A folding drone's front left arm is a channel, open below. Close it, so that its wires are safe. Datum in mm: hinge axis at x 0, y 0; x toward the motor, z up.

The arm's lower edge runs from z 33.55 at x 11 to z 37.3 at x 52, stays level to x 61, and falls to z 36.2 at x 71.5. Its outer faces lie at about y -4.7 and 3.2 as far as x 39, and flare to -7.6 and 7.4 at x 71.5; its walls are 1.0 thick. The hinge root ends at x 10.2, and the motor pod is open for you to x 72.5. Two bosses with 1.1 pilot holes, at x 27 and 55, y 0.7, end 0.9 above the edge. Wires pass 1.4 or more above it.

When folded, a rotor lies underneath, up to z 30 at x 12 and z 32 at x 52. Fingers press with 10 N. Make 100,000 a year, for outdoor use.

The cover must continue the arm's outline, stay clear of the rotor below and come off for repair. I mould it in PA6-GF30, which is stiff in a 1 mm wall.

Its section is a shallow rounded trough. The lowest point is z 31.9 near the hinge, 1.9 mm above the folded rotor, and it rises toward the motor with the arm's edge. A gap of 0.05 mm at the edge lets the screws draw it home.

Two 1.4 mm thread-forming screws hold it. Round each stands a block 4.6 mm long that rises 0.9 mm into the arm and meets the boss, so the screw's pull goes straight through solid plastic. The blocks locate the cover between the arm's walls, and they end below the wires. The block at x 27 clears the walls by 0.15 mm. At x 55 the arm narrows toward the hinge: with the same allowance, the block there would have 0.03 mm at best on its inner side near x 53, and might jam. So I make that block 0.2 mm slimmer on each side, which leaves it about 0.2 mm at that spot. The heads sit in 2.8 mm counterbores, where fingers don't catch on them.

The part in build123d (millimetres):

```python
"""Front cover left."""

import functools
import math
from build123d import *

WALL = 1.0
DRAFT = 1.0
SKIN_DRAFT = 1.5
SHUT_OFF = 3.0  # draft on the sides of the blocks
GLUE = 0.05  # gap at the arm's edge; nothing is glued here
CLEAR_D = 1.6
HEAD_ROOM = 3.2
BELLY_SEAM = 14.6  # only for the rear arm, which this part doesn't use
ARM_OUT = 4.72
ARM_IN = 3.2
ARM_STEP = 10.2
ARMS = {
    # tilt: the motor leans away from the hinge
    # rows: x, outer face, inner face, underside, top. seam: x, z. leg: front, back, half width at the pod and at the floor, offset
    # skirt: lower edge of the pod. round: radii of the leg's inner edges, of its toe and of its sole. screws: of the cover, along the arm
    "front": dict(hinge=(27.3, 44.9), heading=86.0, opens=-1, length=76.7, cheek=33.4, ear=43.0, clip_sunk=0.45, pod=44.6, tilt=-1.0,
                  rows=[(0, ARM_OUT, ARM_IN, 31.9, 46.0), (11, ARM_OUT, ARM_IN, 31.9, 46.1), (25, 4.7, 3.2, 33.2, 46.4), (39, 4.6, 3.2, 34.6, 46.6),
                        (52, 4.6, 3.3, 35.7, 46.5), (62, 5.0, 3.9, 35.6, 45.6), (67.5, 6.1, 5.4, 34.9, 44.8), (71.5, 7.6, 7.4, 34.5, 44.2)],
                  seam=[(11, 33.55), (52, 37.3), (61, 37.3), (71.5, 36.2)], leg=((2.6, 8.9, 3.9), (3.0, 6.9, 3.2), -2.0), skirt=34.4, round=(0.5, 1.7, 0.4), screws=(27, 55)),
    "rear": dict(hinge=(30.3, 109.5), heading=-87.3, opens=1, length=70.1, cheek=BELLY_SEAM, ear=23.35, clip_sunk=0.0, pod=18.9, tilt=2.0,
                 rows=[(0, ARM_OUT, ARM_IN, 11.4, 23.9), (11, ARM_OUT, ARM_IN, 11.4, 23.2), (24, 4.5, 3.2, 11.7, 22.6), (37, 4.2, 3.3, 11.9, 21.8),
                       (48, 4.0, 3.4, 11.9, 21.2), (56, 4.0, 3.6, 11.8, 20.4), (63.5, 4.3, 4.1, 11.6, 18.7)],
                 seam=[(11, 14.75), (36, 16.2), (63.5, 15.6)], leg=((3.0, 9.0, 5.1), (3.7, 8.5, 4.3), -0.7), skirt=9.3, round=(1.5, 2.4, 1.1), screws=(27, 43)),
}
COVER_SCREW_Y = 0.7
COVER_SEAT = -0.3
COVER_BLOCK = (2.4, 0.9)


def spot(along, u, v, w):
    """A point of an outline (u, v) that lies at w along "x", "y" or "z"."""
    return Vector({"x": (w, u, v), "y": (u, w, v), "z": (u, v, w)}[along])


def outline(corners, w, along="z", inset=0.0):
    """A closed outline through corners (u, v) or (u, v, radius), moved inward by inset. w is its level, or rows (v, level)."""
    points = [Vector(c[0], c[1]) for c in corners]
    ring = list(zip(points[-1:] + points[:-1], points, points[1:] + points[:1]))
    sense = math.copysign(1, sum(p.cross(q).Z for _, p, q in ring))
    runs = []
    for (before, p, after), corner in zip(ring, corners):
        a, b = (p - before).normalized(), (after - p).normalized()
        inward = Vector(-a.Y - b.Y, a.X + b.X) * (sense / (1 + a.dot(b)))
        p, turn = p + inward * inset, math.atan2(a.cross(b).Z, a.dot(b))
        r = max(corner[2] - inset * sense * math.copysign(1, turn), 0.1) if len(corner) > 2 else 0
        reach, bulge = r * abs(math.tan(turn / 2)), r * (1 / math.cos(turn / 2) - 1)
        runs.append([spot(along, q.X, q.Y, between(w, q.Y) if isinstance(w, list) else w) for q in ([p - a * reach, p + (b - a).normalized() * bulge, p + b * reach] if r else [p])])
    edges = []
    for run, following in zip(runs, runs[1:] + runs[:1]):
        if len(run) == 3:
            edges.append(Edge.make_three_point_arc(*run))
        if (following[0] - run[-1]).length > 1e-6:
            edges.append(Edge.make_line(run[-1], following[0]))
    return Wire(edges)


def slab(corners, start, end, draft=0.0, along="z", inset=0.0):
    """An outline extruded from start to end; it narrows by the draft on its way."""
    first = outline(corners, start, along, inset)
    if not draft:
        return Solid.extrude(Face(first), spot(along, 0, 0, end - start))
    return Solid.make_loft([first, outline(corners, end, along, inset + abs(end - start) * slope(draft))], ruled=True)


def peg(u, v, d, start, end, draft=0.0, along="z"):
    """A round boss or hole, d across at start; it narrows by the draft on its way."""
    length, on = abs(end - start), Plane(spot(along, u, v, start), z_dir=spot(along, 0, 0, end - start))
    return Solid.make_cone(d / 2, d / 2 - length * slope(draft), length, on) if draft else Solid.make_cylinder(d / 2, length, on)


def slope(degrees):
    return math.tan(math.radians(degrees))


def rect(u0, u1, v0, v1, r=0):
    return [(u, v, r) if r else (u, v) for u, v in ((u0, v0), (u1, v0), (u1, v1), (u0, v1))]


def between(rows, x):
    """The second column of rows at x, on straight lines."""
    x = min(max(x, rows[0][0]), rows[-1][0])
    return next(a[1] + (b[1] - a[1]) * (x - a[0]) / (b[0] - a[0]) for a, b in zip(rows, rows[1:]) if x <= b[0])


def arch(along, w, u0, u1, base, crown, fullness, camber=0.0, lead=0.0, skew=0.0, steps=20):
    """A smooth half section from u0 to u1 at the base, up or down to the crown. Fullness 2 is an ellipse, 6 nearly square.
    Its middle runs ahead of w by lead, and it is higher toward u1 by the share skew."""
    half, high, points = (u1 - u0) / 2, crown - base, []
    lean = slope(SKIN_DRAFT) * abs(high)
    for k in range(steps + 1):
        c, s = math.cos(k * math.pi / steps), abs(math.sin(k * math.pi / steps))
        r = (abs(c) ** fullness + s ** fullness) ** (-1 / fullness)
        across, rise = r * c, r * s
        points.append(spot(along, u0 + half + (half - lean * rise) * across, base + high * rise * (1 - camber * across ** 2 + skew * across), w - lead * (1 - across ** 2)))
    ways = [spot(along, -lean, way * high * (1 - camber + way * skew), 0) * (math.pi / steps) for way in (1, -1)]
    return Edge.make_spline(points, ways, parameters=list(range(steps + 1)), scale=False)


def hull(along, rows):
    """A solid lofted through half sections; each row holds the sizes of an arch."""
    arches = [arch(along, *row) for row in rows]
    return Solid.make_loft([Wire([a, Edge.make_line(a @ 1, a @ 0)]) for a in arches])


def under_seam(kind, lift=0.0):
    seam = [(x, z + lift) for x, z in ARMS[kind]["seam"]]
    return slab([(-30, -20), (-30, seam[0][1]), *seam, (120, seam[-1][1]), (120, -20)], -30, 30, along="y")


def keel(kind, inset=0.0):
    """The skin of the cover under the arm, or the room inside it."""
    arm = ARMS[kind]
    return hull("x", [(x + inset * (x > 60), inset - out, inner - inset, between(arm["seam"], x) + 0.5 + inset / 2, low + inset, 3) for x, out, inner, low, _ in arm["rows"]])


def cover_screws(kind):
    """Places along the arm, and the seam's height there."""
    return [(x, between(ARMS[kind]["seam"], x)) for x in ARMS[kind]["screws"]]


@functools.cache
def arm_cover(kind):
    """Two screws hold it; the blocks round them stand between the arm's walls and locate it."""
    rows, seam, (half, rise) = ARMS[kind]["rows"], ARMS[kind]["seam"][0][1], COVER_BLOCK
    with BuildPart() as cover:
        add(keel(kind))
        add(under_seam(kind, -GLUE), mode=Mode.INTERSECT)
        add(slab(rect(-9, ARM_STEP, -9, 9), seam + 1, seam - 6, -DRAFT), mode=Mode.SUBTRACT)
        ribs = [slab(rect(x - half, x + half, -9, 9), z + 3, z - 6, -DRAFT) for x, z in cover_screws(kind)]
        add(keel(kind, WALL).cut(slab(rect(-9, ARM_STEP + WALL, -9, 9), seam + 2, seam - 6, -DRAFT), *ribs), mode=Mode.SUBTRACT)
        for x, z in cover_screws(kind):
            play = 0.15 + 0.2 * (x > 50)  # near the motor the arm narrows along the block, toward the hinge
            out, inner = (between([(row[0], row[k]) for row in rows], x) - WALL - play for k in (1, 2))
            add(slab(rect(x - half + 0.1, x + half - 0.1, -out, inner, 0.5), z - 0.5, z + rise, SHUT_OFF))
            add([peg(x, COVER_SCREW_Y, CLEAR_D, z - 1, z + 2), peg(x, COVER_SCREW_Y, HEAD_ROOM - 0.4, z + COVER_SEAT, z - 7, -DRAFT)], mode=Mode.SUBTRACT)
    return cover.part


shape = arm_cover("front")
hand = 1

with BuildPart() as piece:
    add(shape)
    if hand < 0:
        mirror(about=Plane.XZ, mode=Mode.REPLACE)

result = piece.part
```
